Five of these rings, end to end over 140 mm, carry the magnets of a servo motor's rotor; that makes 15,000 a year. All five should be the same piece.

The shaft's seat is 21.96 mm in diameter. One key runs along it, 4 mm wide and 130 mm long, centred in the 140 mm, its top 12.5 mm from the axis. Each ring takes six bonded arc magnets with an inner radius of 19.2 mm, spanning 50° and 27.5 mm long, evenly spaced, and has to close their magnetic circuit. Magnets must find their places without a jig.

The stator has 18 slots. The pull between magnets and slots must even out over the rotor's length, so that the shaft turns without jerks. Peak torque is 12 N m for the whole rotor, top speed 6000 rpm. Nothing may be pressed on.

A short iron ring with one constant section, 15,000 times a year, is a clear case for pressing and sintering. Only the bore is turned afterwards, to 22 mm, which slides on the seat with 0.04 mm of play for adhesive.

With 18 slots and six poles the pull repeats every 20°, so five rings should stand 4° apart. I give each ring five keyways, 64° apart: one pole plus 4°. The keyway that a ring is put on by sets its stagger, and one tool makes all five. One pole on, north and south change places, so the magnets are bonded only when the rings are on the shaft, with like poles 4° apart from ring to ring; rings filled alike beforehand would work against their neighbours.

The outside is 38.3 mm, which leaves 0.05 mm for glue under the magnets. Six ribs, 3 mm wide and 1.5 mm high, stand in the 10° gaps and place them. Each ring is 28 mm long. Its share of the torque, 2.4 N m, puts 218 N on the key, about 7 MPa at the end rings, where the key stops short.

CAD program (build123d, mm):

```python
"""Rotor core."""

from math import hypot
from build123d import *

LEAD = 0.5  # lead-in chamfer at one end of the bore
GLUE = 0.05
STATOR_X = 57
STACK_L = 140
POLES, RINGS, STAGGER = 6, 5, 4
RING_L = STACK_L / RINGS
BANDAGE_D = 45
BANDAGE_T = 0.3
MAGNET_T = 3
MAGNET_D = BANDAGE_D - 2 * BANDAGE_T
CORE_D = MAGNET_D - 2 * (MAGNET_T + GLUE)
CORE_BORE = 22
CORE_RIB_W = 3
CORE_RIB_H = 1.5
CORE_KEY_PLAY = 0.1
BRAKE_HUB_X = 264
BRAKE_HUB_L = 10
TACHO_HUB_X = 281
BRAKE_SEAT = 12
TACHO_SEAT = 10
KEYS = {  # seat diameter: width, depth in the shaft, depth in the hub, middle, length; sections and depths from DIN 6885, but the key 130 long is a special
    CORE_BORE: (4, 2.5, 1.8, STATOR_X + STACK_L / 2, 130),
    BRAKE_SEAT: (4, 2.5, 1.8, BRAKE_HUB_X + BRAKE_HUB_L / 2, 8),
    TACHO_SEAT: (3, 1.8, 1.4, TACHO_HUB_X + 6, 8),
}


def outline(points, radius=0, plane=Plane.XY):
    """A closed polygon on a plane, its corners rounded."""
    with BuildSketch(plane) as sketch:
        with BuildLine():
            Polyline(*points, close=True)
        make_face()
        if radius:
            fillet(sketch.vertices(), radius)
    return sketch.sketch


def section(points):
    """The half section (radius, z) of a round piece."""
    return outline(points, plane=Plane.XZ)


def core_outline():
    with BuildSketch() as sketch:
        Circle(CORE_D / 2)
        with PolarLocations(CORE_D / 2, POLES, 180 / POLES):
            RectangleRounded(2 * CORE_RIB_H, CORE_RIB_W, 0.5)
    return sketch.sketch


def keyway(seat, play=0.0):
    width, _, depth, _, _ = KEYS[seat]
    with BuildSketch() as sketch:
        Rectangle(seat / 2 + depth, width + play, align=(Align.MIN, Align.CENTER))
    return sketch.sketch


KEYWAY_ANGLES = [90 + (k - RINGS // 2) * (360 / POLES + STAGGER) for k in range(RINGS)]


def core_keyways():
    """Each is a pole and the stagger from the last, so every ring goes on the one key by a keyway of its own."""
    with BuildSketch() as sketch:
        way = keyway(CORE_BORE, CORE_KEY_PLAY)
        with Locations([Rot(0, 0, angle) for angle in KEYWAY_ANGLES]):
            add(way)
        fillet([v for v in sketch.vertices() if hypot(v.X, v.Y) > CORE_BORE / 2], 0.3)
    return sketch.sketch


with BuildPart() as core:
    extrude(core_outline(), RING_L)
    extrude(core_keyways(), RING_L, mode=Mode.SUBTRACT)
    revolve(section([(0, 0), (CORE_BORE / 2 + LEAD, 0), (CORE_BORE / 2, LEAD), (CORE_BORE / 2, RING_L), (0, RING_L)]), Axis.Z, mode=Mode.SUBTRACT)

result = core.part
```
